The left side of a tracked robot chassis carries five wheels, a drive motor and one edge of the deck. Datum in mm: x to the tail, z up from the floor, y inward from the plate's outer face.

- Fixed M6 axles at x/z -120.5/57, and at x -93.5, -4.5 and 84.5 with z 24.5.
- A tensioning M6 axle at x 13, clamped anywhere from z 70 to 95.
- A motor on the inner side: shaft at 114.5/58.5 in a 12 mm boss, 6 high. Six M3 threads lie on a 31 mm circle about 107.5/58.5, 60 degrees apart; the four at 90, 150, 210 and 270 degrees take screws. Screws may enter them by 3 mm.
- Deck underside at z 119, its edge at y 6.5. M4 screws from above at x -14.5 and 110.5, y 14. Its 3.8 mm accessory holes stay open from below: at x -7, 8, 88 and 103, y 18.5, and at x 15.5 and 80.5, y 14. So does its front corner slot, 3 mm wide, which runs at 45 degrees and ends at x -26.3, y 16.8.
- The track runs 3 mm outside the outer face.
- Loads 23 mm outside that face: 67 N upward on one road axle; 147 N rearward on the front axle in a jam.
- Floor clearance 15 mm. Indoor use. 2,000 a year.

Everything hangs on one face with a ledge at its top, so this is one sheet with one bend: 5052-H32, laser cut, bent to a 3 mm inside radius and anodised.

The wheels pull 23 mm outside the sheet and bend it sideways. In 3 mm I estimate 165 MPa at the worst place, still to be tested, against a yield of 193. In 2 mm it would be 2.25 times as much. Three millimetres also lets stock M3 x 6 motor screws enter exactly 3 mm.

The flange is 24 mm wide and 150 mm long. Its curve ends at y 6, so the deck's edge at 6.5 lies on the flat. Two 5.4 mm holes take M4 clinch nuts, because a loose nut under the deck is hard to hold.

A 12.3 mm hole centres the motor by its boss. The tensioning axle gets an upright slot 6.4 mm wide. Rounded ears carry the road axles and end 17 mm above the floor; between them the edge rises to 29 mm. Windows lighten the middle.

The press brake needs about 12 mm of sheet below the flange's top, so the sloping front edge ends at x -29, z 100, and goes straight up from there to the bend. If the slope ran on under the flange to x -13.5, as little as 6 mm would be left from x -29 to -20. The 3.2 mm hole at x 119, z 111 ends 0.4 mm below the curve. Cut with the rest it would be pulled out of round, so it is left out of the laser cut and drilled after bending, before the plate is anodised.

The model, in build123d:

```python
"""Left plate."""

from math import atan2, cos, dist, hypot, pi, radians, sin, sqrt
from build123d import *

SHEET = 3
BEND_R = 3
PLATE_Y = 81  # from the chassis's middle to each side plate's outer face, which is y 0 in this model
DECK_TOP = 122
DECK_X = 48  # middle of the deck
FLANGE_TOP = DECK_TOP - SHEET
FLANGE_W, FLANGE_R = 24, 3
FLANGE_X = (-29, 121)
FLANGE_CORNER = 14  # cut off at the front, to leave the deck's corner slot open
FLANGE_HOLE_D = 4  # under each accessory hole that the flange would cover
CLINCH_HOLE_D = 5.4
M3_CLEAR = 3.4
M6_CLEAR = 6.4
PITCH = 9.4
KNUCKLE_R = 1.8
CLEAT_H = 3.2
WHEEL_D = 38
WRAP_R = hypot(WHEEL_D / 2 + KNUCKLE_R, PITCH / 2)  # of the pins round a wheel, on which each link lies with its middle
ROAD_Z = CLEAT_H + WRAP_R  # with the track taut; under load the road wheels settle 0.5 on to its lower run
ROAD_X, ROAD_STEP = -4.5, 89
ROAD_WHEELS = [(ROAD_X + k * ROAD_STEP, ROAD_Z) for k in (-1, 0, 1)]
IDLER = (-120.5, 57)
SPROCKET = (114.5, 58.5)
ROLLER_X, ROLLER_SLOT = 13, (70, 95)  # the top roller's slot takes up one link's length of track
GEARBOX_OFFSET = 7
BOSS_D = 12
MOTOR_RING_R = 15.5
MOTOR_HOLES = [(MOTOR_RING_R * cos(radians(a)) - GEARBOX_OFFSET, MOTOR_RING_R * sin(radians(a))) for a in (90, 150, 210, 270, 330, 30)]
MOTOR_SCREWS = MOTOR_HOLES[:4]
NOSE_R, EAR_R = 11.5, 7.5
BELLY_Z, BELLY_R, EAR_SPREAD = 29, 10, 25.5
PLATE_NOSE = [(-115, 71, 6), (-96, 92, 2), (-41, 92, 3), (FLANGE_X[0], 100, 4)]  # x, z and corner radius, from the nose up to the flange; the last leaves the press brake enough sheet below the bend
PLATE_TAIL = [(124.5, 112.5, 2), (124.5, 107, 3.5), (98, 106.5, 10), (73, 92.5, 4),
              (128, 73, 10), (128, 35, 8)]
PLATE_WINDOWS = [[(-56, 71), (5, 71), (10, 54.5), (-51, 54.5)], [(21, 71), (63, 71), (68, 54.5), (26, 54.5)]]
WINDOW_R, TOP_WINDOW_R = 4.5, 2
TOP_WINDOW = [(-23, 95), (-11, 107), (17.5, 107), (6, 98)]
OVAL_L, OVAL_W, OVAL_AHEAD, OVAL_Z = 13, 9.5, 2.5, 36.5
MOTOR_PILOT_D = BOSS_D + 0.3  # centres the gearbox by its boss
PLATE_HOLE_D = 3.2
PLATE_HOLES = [(-110, 68), (-102, 77), (-91, 44.5), (-74, 85.5), (-71, 44.5), (-43.5, 85.5), (17.5, 43), (29, 87.5),
               (35, 76), (42.5, 76.5), (50, 76), (50, 104.5), (57, 104.5), (96, 58.5)]
TAIL_HOLE = (119, 111)  # drilled after bending, which would pull it out of round
CLUSTER_X, CLUSTER_Y = 47.5, 55.5  # four like clusters of accessory holes in the deck, from its middle
CLUSTER = [(7.5, 7), (7.5, -7), (15, 11.5), (15, -11.5), (15, -19.5)]  # mirrored in x; y counts outward
DECK_SCREWS = [(x * (CLUSTER_X + CLUSTER[2][0]), y * (CLUSTER_Y + CLUSTER[2][1])) for x in (-1, 1) for y in (-1, 1)]
QUARTERS = [(x, y) for x in (-1, 1) for y in (-1, 1)]
ACCESSORY_HOLES = [hole for i, j in QUARTERS for x, y in CLUSTER for k in (-1, 1) if (hole := (i * CLUSTER_X + k * x, j * (CLUSTER_Y + y))) not in DECK_SCREWS]
CLINCH_HOLES, FLANGE_HOLES = ([(DECK_X + x, PLATE_Y - y) for x, y in holes if y > PLATE_Y - FLANGE_W]  # y inward from the plate's outer face
                              for holes in (DECK_SCREWS, ACCESSORY_HOLES))


def toward(centre, radius, angle):
    return centre[0] + radius * cos(angle), centre[1] + radius * sin(angle)


def tangent(a, ra, b, rb):
    """Direction of the outward normal of the line that runs anticlockwise from circle a to circle b."""
    d = dist(a, b)
    return atan2(b[1] - a[1], b[0] - a[0]) - atan2(sqrt(d * d - (ra - rb) ** 2), ra - rb)


def plate_profile(top):
    """The side plate's face up to the height top, with its windows and holes."""
    nose_foot = tangent(IDLER, NOSE_R, ROAD_WHEELS[0], EAR_R)
    corners = [(FLANGE_X[0], top, 0), (FLANGE_X[1], top, 0), *PLATE_TAIL]
    slope = tangent(ROAD_WHEELS[2], EAR_R, (ROAD_WHEELS[2][0] + EAR_SPREAD, BELLY_Z), 0)
    ear_tip = ROAD_Z + EAR_R / sin(slope)
    for x, _ in ROAD_WHEELS[:0:-1]:
        corners += [(x, ear_tip, EAR_R), (x - EAR_SPREAD, BELLY_Z, BELLY_R), (x - ROAD_STEP + EAR_SPREAD, BELLY_Z, BELLY_R)]
    corners += [(*toward(ROAD_WHEELS[0], EAR_R, slope), 0), (*toward(ROAD_WHEELS[0], EAR_R, nose_foot), 0),
                (*toward(IDLER, NOSE_R, nose_foot), 0), (*toward(IDLER, NOSE_R, pi / 2), 0), *PLATE_NOSE]
    with BuildSketch() as profile:
        Polygon(*[c[:2] for c in corners[::-1]], align=None)
        for x, z, radius in corners:
            if radius:
                fillet(profile.vertices().sort_by_distance((x, z, 0))[0], radius)
        with Locations(IDLER):
            Circle(NOSE_R)
        with Locations(ROAD_WHEELS[0]):
            Circle(EAR_R)
        for window, radius in [*[(w, WINDOW_R) for w in PLATE_WINDOWS], (TOP_WINDOW, TOP_WINDOW_R)]:
            with BuildSketch(mode=Mode.SUBTRACT) as opening:
                Polygon(*window[::-1], align=None)
                fillet(opening.vertices(), radius)
        with Locations(*[(x - OVAL_AHEAD, OVAL_Z) for x, _ in ROAD_WHEELS]):
            SlotOverall(OVAL_L, OVAL_W, mode=Mode.SUBTRACT)
        with Locations((ROLLER_X, sum(ROLLER_SLOT) / 2)):
            SlotCenterToCenter(ROLLER_SLOT[1] - ROLLER_SLOT[0], M6_CLEAR, rotation=90, mode=Mode.SUBTRACT)
        with Locations(IDLER, *ROAD_WHEELS):
            Circle(M6_CLEAR / 2, mode=Mode.SUBTRACT)
        with Locations(*PLATE_HOLES):
            Circle(PLATE_HOLE_D / 2, mode=Mode.SUBTRACT)
        with Locations(SPROCKET):
            Circle(MOTOR_PILOT_D / 2, mode=Mode.SUBTRACT)
            with Locations(*MOTOR_SCREWS):
                Circle(M3_CLEAR / 2, mode=Mode.SUBTRACT)
    return profile.sketch


def flange_profile():
    """The flat of the flange: x as on the chassis, y inward from the plate's outer face."""
    root = BEND_R + SHEET
    with BuildSketch() as profile:
        with Locations((FLANGE_X[0], root)):
            Rectangle(FLANGE_X[1] - FLANGE_X[0], FLANGE_W - root, align=Align.MIN)
        chamfer(profile.vertices().group_by(Axis.Y)[-1].sort_by(Axis.X)[0], FLANGE_CORNER)
        fillet([v for v in profile.vertices() if v.Y > root + 1], FLANGE_R)
        with Locations(*FLANGE_HOLES):
            Circle(FLANGE_HOLE_D / 2, mode=Mode.SUBTRACT)
    return profile.sketch


root = BEND_R + SHEET
face, flange = plate_profile(FLANGE_TOP - root), flange_profile()
with BuildPart() as plate:
    extrude(Plane.XZ * face, amount=SHEET, dir=(0, 1, 0))
    with BuildSketch(Plane.YZ.offset(FLANGE_X[0])):
        with Locations((root, FLANGE_TOP - root)):
            Circle(root)
            Circle(BEND_R, mode=Mode.SUBTRACT)
            Rectangle(root, root, align=(Align.MAX, Align.MIN), mode=Mode.INTERSECT)
    extrude(amount=FLANGE_X[1] - FLANGE_X[0])
    extrude(Plane.XY.offset(FLANGE_TOP) * flange, amount=SHEET, dir=(0, 0, -1))
    with Locations(Plane.XZ * Pos(*TAIL_HOLE)):
        Cylinder(PLATE_HOLE_D / 2, 2 * SHEET, mode=Mode.SUBTRACT)
    with Locations(*[(x, y, FLANGE_TOP) for x, y in CLINCH_HOLES]):
        Hole(CLINCH_HOLE_D / 2, SHEET)

result = plate.part
```
